The ceramic blocks of our arrester make a column that is too short for its outside insulation. With all other pieces in place, the live and earthed metal rims would be 991 mm apart; we need at least 1,100 mm. Please fill the difference with solid conducting pieces, three to a column, all alike.

They stack on the column's axis against flat faces at least 64 mm across, some of them metallised ceramic. Only the topmost is pressed from above by four 20 × 16 mm blocks, centred 20 mm from the axis. Tie rods round the column leave a free circle of 66 mm. The stack is clamped with 100 kN for life, and the arrester may carry 40 kA for 0.2 s. Total arrester mass is tight. The yearly need is 6,000.

Three pieces must add at least 109 mm. At 44 mm each they add 132 mm and bring the rims 1,123 mm apart.

The material is aluminium 6061-T6. It conducts well and weighs 0.38 kg a piece, where steel would weigh 1.1 kg. Slugs are sawn from 64 mm bar, which matches the ceramic, so the clamp can spread over nearly its whole face, at about 32 MPa.

Brittle ceramic needs flat, parallel support, so both ends are faced on the lathe. A 0.5 mm chamfer on each edge takes off the burr that could chip a block or scratch its metal coating.

CAD program (build123d, mm):

```python
"""Spacer."""

from build123d import *

EDGE = 0.5
BLOCK_D = 64
SPACER_H = 44
UP = (Align.CENTER, Align.CENTER, Align.MIN)

with BuildPart() as spacer:
    Cylinder(BLOCK_D / 2, SPACER_H, align=UP)
    chamfer(edges().filter_by(GeomType.CIRCLE), EDGE)

result = spacer.part
```
